A toy robot's hand is a rigid claw that carries nothing but gets pulled, chewed and dropped, and it is made as two halves parted at y = 0 between two rows of fingers; this one is the half at negative y. Taking the forearm's end face as z = 0, the hand hangs below it and turns by hand in a bore 10.4 mm across and 4.2 mm long above it, with an 8 × 1.5 mm friction ring, and a pull of 70 N on the fingers must not draw it out. The bore is split lengthwise between the forearm and its lid, which closes over the peg once the hand lies in place. The other half brings two dowels of about 2 mm, standing 3.5 mm proud at x 8.6, z −8.6 and at x −6.6, z −4.3, and the hands of a year's robots take 200,000 of these halves.

Nothing moves inside the hand, so the half is a single ABS shell, open at the parting plane and glued to its partner there. Moulding gives the stepped knuckles at no extra cost. Walls are 1.6 to 1.8 mm, outer edges are rounded to 1.3 mm for small hands, and the claw ends 25 mm below the wrist.

Half the wrist's peg is moulded on. Its journals have 5.0 mm radius, with a 2 mm groove for the ring. The flange above the bore has 6.0 mm radius and overlaps the bore's edge by 0.8 mm. Over both halves that is 28 mm², so a 70 N pull gives 2.5 MPa. The peg is hollow, which keeps its wall close to the others. Its cone lets the ring be pushed on after gluing.

Two bosses with 2.2 mm holes take the dowels and line the halves up while the glue sets. Each boss fills the hollow from wall to wall. A hole 4.5 mm deep would be enough for the dowel, but it would leave over 5 mm of solid ABS under it, about three times the wall, which would sink on the outside and slow the moulding. So the holes run on to a depth of 8.2 mm, which leaves only the palm's own wall under them and about 3.4 mm at most beside them. That is still twice the wall, so the first mouldings must be checked for sink on the palm's sides. Each half's fingers stand 0.4 mm back from the parting plane, which leaves a 0.8 mm groove between the two rows and hides the glue line.

The model, in build123d:

```python
"""Hand front."""

from math import radians, tan
from build123d import *

FRONT = -1
DRAFT, FINE_DRAFT = 1.0, 0.6  # of walls; of ribs, bosses and bores
SQUEEZED = 1.2
GROOVE_W = 2.0
BORE_L = 4.2
PEG_PLAY = 0.2
WRIST_RING = 8.0
PEG_WALL = 1.5
GROOVE_R = 0.4
WRIST_PEG = (1.0, 2.1, 2.4)
CLAW = [
    (10.0, [(-9.5, 0.2), (7.5, 0.2), (11.5, 2.8), (13, 7.5), (12.5, 13.2), (5, 13.2), (4.2, 8.5), (0.5, 6.4), (-3.3, 7.2), (-5, 8.5), (-11, 8.5), (-11.2, 3.5)]),
    (9.2, [(5.2, 9), (12.2, 9), (12.1, 15.4), (5.2, 15.4)]),
    (8.3, [(5.6, 11), (11.6, 11), (11.4, 17.8), (4.6, 17.4)]),
    (7.4, [(5.9, 13.5), (11, 13.5), (10, 20), (6.5, 23.5), (2, 25), (-2.5, 24.5), (-2.5, 19.5), (2.5, 18.7)]),
    (8.4, [(-10.6, 6.5), (-5.3, 6.5), (-4.8, 12.2), (-10.6, 12.2)]),
    (6.3, [(-10.2, 10.5), (-5.4, 10.5), (-4.2, 14.6), (-5, 18), (-8.6, 18), (-10.2, 14.8)]),
]
FINGER_GAP = 0.8
PALM_PANEL, PALM_SUNK = [(7.6, 3), (9.6, 4), (11.2, 7.5), (10.9, 11.4), (7.6, 11.4)], 0.25
CLAW_DOWELS = [(8.6, 8.6), (-6.6, 4.3)]


def lean(length, draft=FINE_DRAFT):
    """How far a drafted face moves over that length."""
    return abs(length) * tan(radians(draft))


def block(x0, x1, y0, y1, z0, z1):
    return Solid.make_box(abs(x1 - x0), abs(y1 - y0), abs(z1 - z0), Plane((min(x0, x1), min(y0, y1), min(z0, z1))))


def cone(start, end, d0, d1=None):
    """A round body from one point to another; a cylinder if it has one diameter."""
    way = Vector(end) - Vector(start)
    plane = Plane(start, z_dir=way)
    return Solid.make_cylinder(d0 / 2, way.length, plane) if d1 in (None, d0) else Solid.make_cone(d0 / 2, d1 / 2, way.length, plane)


def spot(axis, u, v, w):
    """The point at w along an axis; u and v are the other two coordinates, in the order x, y, z."""
    return Vector({"x": (w, u, v), "y": (u, w, v), "z": (u, v, w)}[axis])


def post(axis, at, w0, w1, d, draft=FINE_DRAFT):
    """A drafted boss or hole along an axis: d across at w0, and wider toward w1 (narrower with a negative draft)."""
    return cone(spot(axis, *at, w0), spot(axis, *at, w1), d, d + 2 * lean(w1 - w0, draft))


def outline(points):
    return Wire.make_polygon([Vector(p) for p in points])


def grown(points, by):
    """A polygon with each side moved outward."""
    turn = 1 if sum(a[0] * b[1] - a[1] * b[0] for a, b in zip(points, [*points[1:], points[0]])) > 0 else -1
    out = []
    for before, p, after in zip([points[-1], *points], points, [*points[1:], points[0]]):
        m, n = (Vector(b[1] - a[1], a[0] - b[0]).normalized() * turn for a, b in ((before, p), (p, after)))
        move = (m + n) * (by / (1 + m.dot(n)))
        out.append((p[0] + move.X, p[1] + move.Y))
    return out


def flat(axis, points, w, r=0.0):
    """A polygon across an axis, its corners rounded."""
    face = Face(outline([spot(axis, u, v, w) for u, v in points]))
    return face.fillet_2d(r, face.vertices()) if r else face


def prism(axis, points, w0, w1, draft=FINE_DRAFT, r=0.0):
    """A drafted rib or pocket along an axis: the polygon at w0, wider toward w1 (narrower with a negative draft)."""
    if not draft:
        return Solid.extrude(flat(axis, points, w0, r), spot(axis, 0, 0, w1 - w0))
    return Solid.make_loft([flat(axis, points, w0, r).outer_wire(), flat(axis, grown(points, lean(w1 - w0, draft)), w1, r).outer_wire()], True)


def turned(axis, profile, at=(0, 0)):
    """A solid of revolution from (radius, height) points; a third number rounds that corner."""
    corners = [(spot(axis, at[0], at[1] + r, w), rounding) for r, w, *rounding in profile]
    section = Face(outline([p for p, _ in corners]))
    for p, rounding in corners:
        if rounding:
            section = section.fillet_2d(rounding[0], section.vertices().sort_by_distance(p)[:1])
    return Solid.revolve(section, 360, Axis(spot(axis, *at, 0), spot(axis, 0, 0, 1)))


def less(a, *others):
    return Compound(a.cut(*others).solids())


def beyond(side, seam, past=0.0):
    """All that lies on the other side of a seam across y."""
    return block(-200, 200, seam - side * past, seam - side * 200, -100, 300)


def bore_r(ring):
    """Radius of the bore that squeezes an O-ring on its peg."""
    return ring / 2 + SQUEEZED


def peg_profile(ring, lip, start):
    """(radius, depth) along a friction peg: journal, ring groove, journal, face of the flange."""
    r, land, end = bore_r(ring) - PEG_PLAY, (BORE_L - GROOVE_W) / 2, BORE_L + PEG_PLAY
    return [(r, -start), (r, land), (ring / 2, land), (ring / 2, land + GROOVE_W), (r, land + GROOVE_W), (r, end), (r + lip, end)]


def peg_end(sizes):
    return BORE_L + PEG_PLAY + sizes[1]


def arm_peg(axis, way, ring, sizes, start):
    """The peg of a shoulder or wrist; its ring is pushed on over the cone behind the flange."""
    profile, end = peg_profile(ring, sizes[0], start), peg_end(sizes)
    (rim, face), corners = profile[-1], [(r, w, GROOVE_R) if r == ring / 2 else (r, w) for r, w in profile]
    corners += [(rim, face + 1, GROOVE_R), (ring / 2 - 0.1, end - 0.1), (0, end), (0, -start)]
    return turned(axis, [(r, way * w, *rounding) for r, w, *rounding in corners])


def peg_core(axis, way, sizes, start, grow=0.0):
    r, end = sizes[2] + grow, peg_end(sizes) - PEG_WALL + grow
    return turned(axis, [(0, -way * start), (r, -way * start), (r, way * end, 0.8), (0, way * end)])


def claw_half(side):
    """One of the hand's two rows of fingers; it hangs along -z from the wrist."""
    palm = CLAW[0][0]
    with BuildPart() as half:
        for width, corners in CLAW:
            corners = [(x, -z) for x, z in corners]
            segment = prism("y", corners, side * FINGER_GAP / 2, side * width, -DRAFT, 1.9)
            add([segment.fillet(1.3, segment.faces().sort_by(Axis.Y)[-(side > 0)].edges()), prism("y", grown(corners, -0.5), 0, side * FINGER_GAP / 2, 0, 1.4)])
        add(prism("y", [(x, -z) for x, z in PALM_PANEL], side * (palm - PALM_SUNK), side * (palm + 1), 5, 0.4), mode=Mode.SUBTRACT)
        add(less(arm_peg("z", 1, WRIST_RING, WRIST_PEG, 0.9), beyond(side, 0)))
        add(peg_core("z", 1, WRIST_PEG, 2.5), mode=Mode.SUBTRACT)
        add([prism("y", grown([(x, -z) for x, z in corners], -1.6), 0, side * (width - 1.8), -DRAFT) for width, corners in CLAW], mode=Mode.SUBTRACT)
    return half.part


with BuildPart() as half:
    add(claw_half(FRONT))
    add([post("y", (x, -z), 0, -9, 6.2) for x, z in CLAW_DOWELS])
    add([post("y", (x, -z), -8.2, 0.1, 2.07) for x, z in CLAW_DOWELS], mode=Mode.SUBTRACT)  # deeper than the dowels, down to the palm's wall, against sink

result = half.part
```
